- Drives the burrs of a motorised coffee mill, through a phosphor bronze wheel with 54 teeth of module 1 and 20° pressure angle.
- Axes 35.5 mm apart.
- Shaft: 7.96 mm diameter, with a flat 3.3 mm from its axis. The flat starts at a step 0.2 mm above the datum, and runs to the shaft's upper end.
- Datum for heights: the flange of the bush below. The wheel's teeth lie from 0.5 to 6.5 mm above it, and a fixed cover starts at 13 mm. On the wheel's side a fixed spigot starts at 8 mm, and comes within 6.5 mm of the pinion's axis.
- The surrounding pocket is 20 mm in diameter, open toward the wheel.
- Torque 1.5 N m at 110 rpm, with about twice that when a bean jams.
- Food-grade grease; coffee dust may get in.
- Quantity: one a year.

The centre distance fixes the tooth count: 2 × 35.5 − 54 = 17. The tip diameter is then 19 mm, which leaves 0.5 mm all round in the pocket.

At 1.5 N m the tooth force is 1.5 / 0.0085 = 176 N, and the root stress 176 / (6 × 1 × 0.3), just under 100 MPa, or twice that when a bean jams. That calls for metal. Stainless 303 cuts well, resists damp coffee dust and runs against bronze without seizing. It is turned, broached and hobbed.

The toothed part is 7 mm long and a hub brings the total to 12.3 mm. The step of the shaft's flat and the cover thus hold the pinion with 0.5 mm of play, and no clip is needed. At the top of that play the teeth end 0.3 mm below the spigot, and the hub clears its side by 0.5 mm. At either end of that play at least 5.8 mm of the wheel's teeth stay engaged.

The hub's 12 mm diameter is below the 14.5 mm root circle, so the hob runs out over it. The bore has a matching flat, 0.03 mm clear of the shaft's.

The model, in CadQuery:

```python
"""Mill pinion. z = 0 is its toothed end, which stands on the step of the shaft's flat, 0.2 above the bush's flange."""

import math
import cadquery as cq


def sin(degrees):
    return math.sin(math.radians(degrees))


def cos(degrees):
    return math.cos(math.radians(degrees))


def polar(radius, degrees):
    return radius * cos(degrees), radius * sin(degrees)


MILL_FLAT = 3.3
MILL_BACKLASH = 0.15
MILL_PINION_TEETH = 17
MILL_PINION_T = 7
MILL_PINION_HUB_D = 12
MILL_PINION_H = 12.3
BUSH_BORE = 8  # bore, for the 7.96 shaft


def toothing(teeth, module, backlash):
    """The outline of a spur gear with a 20 degree involute tooth on +x; each flank is an arc through three of its points."""
    pitch = module * teeth / 2
    base, root, tip = pitch * cos(20), pitch - 1.25 * module, pitch + module

    def flank(radius, side, turn):
        pressure = math.acos(min(base / radius, 1))
        half = math.pi / 2 / teeth - backlash / 4 / pitch + math.tan(math.radians(20)) - math.radians(20) - math.tan(pressure) + pressure
        return polar(radius, turn + side * math.degrees(half))

    low = max(base, root)
    middle = (low + tip) / 2
    step = 360 / teeth
    outline = cq.Workplane("XY").moveTo(*flank(root, -1, 0))
    for k in range(teeth):
        turn = k * step
        outline = (
            outline.lineTo(*flank(low, -1, turn))
            .threePointArc(flank(middle, -1, turn), flank(tip, -1, turn))
            .lineTo(*flank(tip, 1, turn))
            .threePointArc(flank(middle, 1, turn), flank(low, 1, turn))
            .lineTo(*flank(root, 1, turn))
            .threePointArc(polar(root, turn + step / 2), flank(root, -1, turn + step))
        )
    return outline.close()


def flatted_bore():
    """Takes the shaft and its flat."""
    radius, flat = BUSH_BORE / 2, MILL_FLAT + 0.03
    half = math.sqrt(radius**2 - flat**2)
    return cq.Workplane("XY").moveTo(flat, -half).lineTo(flat, half).threePointArc((-radius, 0), (flat, -half)).close()


hub = cq.Workplane("XY").circle(MILL_PINION_HUB_D / 2).extrude(MILL_PINION_H)
pinion = (
    toothing(MILL_PINION_TEETH, 1, MILL_BACKLASH)
    .extrude(MILL_PINION_T)
    .union(hub)
    .cut(flatted_bore().extrude(MILL_PINION_H))
)

result = pinion
```
